- Foot for the coil spring that presses a robot's drive wheel to the floor.
- Below: a flat on the aluminium bearing housing, 28 × 25 mm, with an 8 mm hole 6 mm deep in its middle.
- Above: a spring of 25 mm outside diameter and 2.5 mm wire, 135 mm long when free. It works between 80 and 100 mm.
- From the top, another guide reaches 20 mm down inside the spring; the two must never meet.
- The spring must neither bow nor wander off its foot.
- Load: up to 137 N, cycling with every wave in the floor.
- 400 a year.

A spring six times as long as its mean diameter may bow sideways, so the seat is also a guide. Its pin is 19 mm across in the spring's 20 mm bore and stands 45 mm up from the flange. At the shortest spring length, 80 mm, the upper guide ends 60 mm above the flange, which leaves 15 mm between them. The pin's last 3 mm taper to 16 mm, to lead the spring on.

The flange is 26 mm across and 3 mm thick, so the whole end coil bears on steel and not on the softer housing. A peg of 8.04 mm presses into the 8 mm hole. It is 5 mm long, so it does not touch bottom, and its tip is tapered to start straight.

Everything is round about one axis, so it is turned from free-cutting bar and blackened.

The part in FreeCAD (millimetres):

```python
"""Spring seat."""

import FreeCAD as App
import Part
from FreeCAD import Vector

SPRING_D = 25
SPRING_WIRE = 2.5
SEAT_T = 3


def turned(profile):
    """Revolves an outline of (diameter, z) about z."""
    points = [Vector(d / 2, 0, z) for d, z in profile]
    face = Part.Face(Part.makePolygon(points + points[:1]))
    return face.revolve(Vector(0, 0, 0), Vector(0, 0, 1), 360)


PEG_D, PEG_L = 8, 5
GUIDE_D = SPRING_D - 2 * SPRING_WIRE - 1
SEAT_PEG = [(PEG_D - 0.6, -PEG_L), (PEG_D + 0.04, 0.8 - PEG_L), (PEG_D + 0.04, 0), (SPRING_D + 1, 0)]
SEAT_GUIDE = [(SPRING_D + 1, SEAT_T), (GUIDE_D, SEAT_T), (GUIDE_D, 45), (GUIDE_D - 3, 48)]

pin = turned([(0, -PEG_L), *SEAT_PEG, *SEAT_GUIDE, (0, SEAT_GUIDE[-1][1])])

result = pin
Part.show(result)
```
